A gripper has three of these sliding jaws, each carrying a finger. Heights are from the slot floor, radii from the gripper axis, jaw closed.
- Finger: rail 5 mm wide, radius 5 to 15, top at 10; 2 mm cross key at radius 10, M3 screw 3 mm either side.
- Slot, hard-anodised aluminium: 4 mm high, 8.6 wide, rounding down to 6.8 inside radius 6.3; opening above it 5.05 wide.
- Drive, both ways over 2.14 mm: a T-section arm, head 3.9 × 1.2, web 2.2, with 1.6 mm free behind the head. Its front face meets the floor at radius 7.5 and leans inward at 40° to the axis. At assembly it is pushed in from above, the jaw standing 4.3 mm out.
- Cover above height 6.5 inside radius 3.6.
- Loads: 188 N pull and 219 N push, square to the slope; 22 N on the finger 20 mm above the rail.
- 9,000 a year.

The M3 threads leave only 1 mm of wall at the sides of a 5 mm rail, and 0.5 mm toward its ends and the cross slot, so the jaw is steel. C45 is milled, then hardened for the sliding faces, ground and phosphated.

The neck is 4.98 mm and does the sideways guiding. The flange, 8 × 3.93 mm, takes the tipping. Small undercuts at the neck's root let the grinding wheel reach both faces. A low nose adds 1.4 mm to the guided neck.

The sloping T-groove is 4.6 × 1.26 mm, which gives the arm's head 0.06 mm of play. It is slotted and then broached. Two hooks 1.35 mm thick close it and take 94 N each. The walls beside them are 1.0 to 1.7 mm, with R0.3 at the groove's roots.

The hooks run 1.6 mm further in than the nose, so the groove is open from above and the arm can drop in. There the flange narrows to 6.6 mm to suit the slot.

CAD program (FreeCAD, mm):

```python
"""Jaw. x runs outward from the inner end of the top; z = 0 is the underside."""

import math
import FreeCAD as App
import Part
from FreeCAD import Vector

LEAD_IN = 0.3
EDGE = 0.2
M3 = 3
M3_DRILL = 2.5
M3_SINK = 3.3
DRILL_POINT = 118
SLOT_H = 4
NECK_W = 5
SLIDE_PLAY = 0.07  # 0.04 once the hard coat and the phosphate are on
JAW_W = NECK_W - 0.02
JAW_R, JAW_L, JAW_H = 5, 10, 10
FLANGE_W, FLANGE_H, FLANGE_CHAMFER = 8, SLOT_H - SLIDE_PLAY, 0.3
KEY_W, KEY_DEPTH = 2, 2
JAW_HOLE_PITCH, JAW_THREAD, JAW_DRILL = 6, 5, 6.1
JAW_CORNER = 0.25
UNDERCUT_W, UNDERCUT_DEPTH = 0.5, 0.2
NOSE_L, NOSE_H, NOSE_CORNER = 1.4, 6.25, 0.5  # the step that stays just below the cover
THROAT_L, THROAT_H = 0.9, 1  # cut back under the nose, where the T-groove opens upward
HOOK_L, HOOK_W = 3, 6.6  # the flange's inner end reaches past the nose, so that the sinking cam catches it
HOOK_TAPER_X, HOOK_TAPER_L, HOOK_BLEND, HOOK_LEAD = -1, 1.4, 4, 0.4  # where it widens to the flange; its corners
WEDGE_ANGLE = 40
WEDGE_R = 7.5  # where the pushing face meets the jaw's underside
TEE_T = 1.2
WEDGE_PLAY = 0.06
TEE_SLOT_W, TEE_SLOT_T, TEE_SLOT_ROOT, WEB_SLOT_W = 4.6, TEE_T + WEDGE_PLAY, 0.3, 2.5
HOOK_T, HOOK_GROOVE = 1.35, 1.6


def wedge_plane(x, z):
    """A pushing face through (x, 0, z): its x points from the cam into the jaw, its z runs up the slope."""
    return App.Placement(Vector(x, 0, z), App.Rotation(Vector(0, 1, 0), -WEDGE_ANGLE))


JAW_WEDGE = wedge_plane(WEDGE_R - JAW_R, 0)


def polygon_face(points):
    return Part.Face(Part.makePolygon(points + points[:1]))


def block(x, z, length, width, height, corner=0):
    """A block from x and z up, centred on y = 0, with its upright edges rounded."""
    shape = Part.makeBox(length, width, height, Vector(x, -width / 2, z))
    if corner:
        shape = shape.makeFillet(corner, [e for e in shape.Edges if e.BoundBox.ZLength > height / 2])
    return shape


def blind_hole(d, depth, tap=0, tap_depth=0, sink=0):
    """What a drill, a tap or reamer and a countersink take away under z = 0."""
    point = d / 2 / math.tan(math.radians(DRILL_POINT / 2))
    mouth = max(tap, d) / 2
    top = [(sink / 2, 0), (mouth, mouth - sink / 2)] if sink else [(mouth, 0)]
    thread = [(mouth, -tap_depth), (d / 2, -tap_depth)] if tap else []
    half = [(0, 0)] + top + thread + [(d / 2, -depth), (0, -depth - point)]
    face = polygon_face([Vector(x, 0, z) for x, z in half])
    return face.revolve(Vector(0, 0, 0), Vector(0, 0, 1), 360)


def flange_side():
    """One side of a jaw's flange in plan, from the hook's tip outward."""
    return [(-HOOK_L, HOOK_W / 2 - HOOK_LEAD), (HOOK_LEAD - HOOK_L, HOOK_W / 2), (HOOK_TAPER_X, HOOK_W / 2), (HOOK_TAPER_X + HOOK_TAPER_L, FLANGE_W / 2)]


def tee_groove():
    """A jaw's groove, below its pushing face, with a radius at each root."""
    tee = block(-TEE_SLOT_T, -JAW_L, TEE_SLOT_T, TEE_SLOT_W, 2 * JAW_L, TEE_SLOT_ROOT)
    web_t = TEE_SLOT_T + HOOK_GROOVE
    web = block(-web_t, -JAW_L, web_t, WEB_SLOT_W, 2 * JAW_L)
    return tee.fuse(web).removeSplitter()


boss_l, key_z = (JAW_L - KEY_W) / 2, JAW_H - KEY_DEPTH

# Flange; its inner end is narrowed and chamfered to enter the slot
half_w, c = FLANGE_W / 2, FLANGE_CHAMFER
section = [(c - half_w, 0), (half_w - c, 0), (half_w, c), (half_w, FLANGE_H - c),
           (half_w - c, FLANGE_H), (c - half_w, FLANGE_H), (-half_w, FLANGE_H - c), (-half_w, c)]
flange = polygon_face([Vector(-HOOK_L, y, z) for y, z in section]).extrude(Vector(HOOK_L + JAW_L, 0, 0))

side = polygon_face([Vector(x, y, 0) for x, y in flange_side() + [(-HOOK_L, FLANGE_W / 2)]])
side = side.extrude(Vector(0, 0, FLANGE_H))
bend = Vector(HOOK_TAPER_X, HOOK_W / 2, FLANGE_H / 2)
side = side.makeFillet(HOOK_BLEND, [e for e in side.Edges if e.CenterOfMass.distanceToPoint(bend) < 0.01])
flange = flange.cut(side).cut(side.mirror(Vector(0, 0, 0), Vector(0, 1, 0)))

lead_in = polygon_face([
    Vector(-HOOK_L, -FLANGE_W / 2, FLANGE_H - LEAD_IN),
    Vector(LEAD_IN - HOOK_L, -FLANGE_W / 2, FLANGE_H),
    Vector(-HOOK_L, -FLANGE_W / 2, FLANGE_H),
]).extrude(Vector(0, FLANGE_W, 0))
flange = flange.cut(lead_in)

# Nose, whose round corners lead the neck into its slot; neck; and the two bosses beside the cross slot
blocks = [block(start, z0, length, JAW_W, z1 - z0, corner) for start, length, z0, z1, corner in (
    (-NOSE_L, NOSE_L + boss_l, FLANGE_H, NOSE_H, NOSE_CORNER), (0, JAW_L, FLANGE_H, key_z, JAW_CORNER),
    (0, boss_l, key_z, JAW_H, JAW_CORNER), (JAW_L - boss_l, boss_l, key_z, JAW_H, JAW_CORNER))]
jaw = flange.multiFuse(blocks).removeSplitter()
jaw = jaw.makeChamfer(EDGE, [e for e in jaw.Edges if e.CenterOfMass.z > JAW_H - 0.01])

# Grinding undercuts at the root of the neck
for y in (JAW_W / 2, -JAW_W / 2):
    jaw = jaw.cut(Part.makeBox(2 * JAW_L, 2 * UNDERCUT_DEPTH, UNDERCUT_W,
                               Vector(-JAW_L / 2, y - UNDERCUT_DEPTH, FLANGE_H)))

# Throat under the nose
jaw = jaw.cut(block(THROAT_L - 2 * NOSE_L, FLANGE_H, NOSE_L, FLANGE_W, THROAT_H))

# Sloping T-groove for an arm of the cam, and the hooks' inner face
inner = block(-TEE_SLOT_T - HOOK_T - JAW_H, -JAW_L, JAW_H, 2 * FLANGE_W, 2 * JAW_L)
for tool in (tee_groove(), inner):
    jaw = jaw.cut(tool.transformed(JAW_WEDGE.toMatrix()))

hole = blind_hole(M3_DRILL, JAW_DRILL, M3, JAW_THREAD, M3_SINK)
for x in ((JAW_L + JAW_HOLE_PITCH) / 2, (JAW_L - JAW_HOLE_PITCH) / 2):
    jaw = jaw.cut(hole.translated(Vector(x, 0, JAW_H)))

result = jaw.removeSplitter()
Part.show(result)
```
